Design the plate that carries a shaking drive on its springs. Datum is midway between the two front spring posts, y to the rear.

- Rubber spring seats with 18 mm pilots: (±90, 0) and (±90, 200).
- Damper studs, M6: (±72, 31) and (±90, 171).
- Front upright, 20 mm thick, on M6 screws from below at (±79, 155), with 5 mm dowels at (±67, 155).
- Rear upright, 15 mm thick, on M6 screws at (±62, 197.5), with dowels at (±50, 197.5).
- A motor, 138 mm across, hangs from the rear upright along x = 0, from y = -23 to 190. Its axis is 51 mm above your top face.
- Fixed hexagon pillars, 12 mm across flats, stand at (±100, 33). The drive sways 2.75 mm.

Each post loads the plate with up to 56 N, each damper with 36 N. The case is 247 mm wide inside. 300 a year.

The motor hangs lower than the plate, so the plate becomes a U: two arms joined behind the motor. The gap is 100 mm wide; the motor is 93 mm wide at the top face.

It is 8 mm S235, lasered to outline, then drilled and tapped, and zinc plated. Outside it measures 208 x 228 mm, which leaves 14 mm round each post's centre. Notches, 16 mm deep and 30 long, pass the pillars with at least 5 mm to spare at the side, more than the sway.

The arms are cantilevers from the front upright. Post and damper give 56 x 145 + 36 x 114 = 12 N m there, which is 21 MPa in a 54 x 8 mm section. The 8 mm also gives the damper studs their thread. The dowel holes are 0.02 under size, for a press fit. They are drilled and reamed at assembly, together with those in the uprights, once the crankshaft has lined the uprights up.

The model, in build123d:

```python
"""Sprung plate, from its underside up; the brief's datum lies at y = 85."""

from math import copysign
from build123d import *

BASE_T = 8
POST_X = 90
POST_YS = (85, 285)
CUP_D = 28
SEAT_PILOT = 18
FRONT_Y = 230
FRONT_T = 20
FRONT_FOOT = 79
REAR_Y = 275
REAR_T = 15
REAR_FOOT = 62
DOWEL_D = 5
DOWEL_IN = 12
FIT = 0.02
CLEAR = {3: 3.4, 4: 4.5, 5: 5.5, 6: 6.6, 8: 8.2, 10: 10.5}


def pairs(*points):
    """Each point and its mirror image across x = 0."""
    return [(side * x, *rest) for x, *rest in points for side in (-1, 1)]


POSTS, DAMPERS = pairs(*[(POST_X, y) for y in POST_YS]), pairs((72, 116), (90, 256))
PILLARS = pairs((55, 25), (100, 118))
UPRIGHT_YS = FRONT_Y + FRONT_T / 2, REAR_Y + REAR_T / 2
FRAME_SCREWS = pairs(*zip((FRONT_FOOT, REAR_FOOT), UPRIGHT_YS))
FOOT_DOWELS = [(x - copysign(DOWEL_IN, x), y) for x, y in FRAME_SCREWS]


def circles(places, d):
    """Round holes in the open sketch."""
    with Locations(*places):
        Circle(d / 2, mode=Mode.SUBTRACT)


front, rear = POST_YS
with BuildPart() as plate:
    with BuildSketch() as outline:
        with Locations((0, (front + rear) / 2)):
            Rectangle(2 * POST_X + CUP_D, rear - front + CUP_D)
        Rectangle(100, 2 * REAR_Y, mode=Mode.SUBTRACT)  # the motor hangs in here
        with Locations(*PILLARS[2:]):
            Rectangle(24, 30, mode=Mode.SUBTRACT)
        fillet(outline.vertices(), 5)
        circles(POSTS, SEAT_PILOT)
        circles(FRAME_SCREWS, CLEAR[6])
        circles(FOOT_DOWELS, DOWEL_D - FIT)
        circles(DAMPERS, 6)
    extrude(amount=BASE_T)

result = plate.part
```
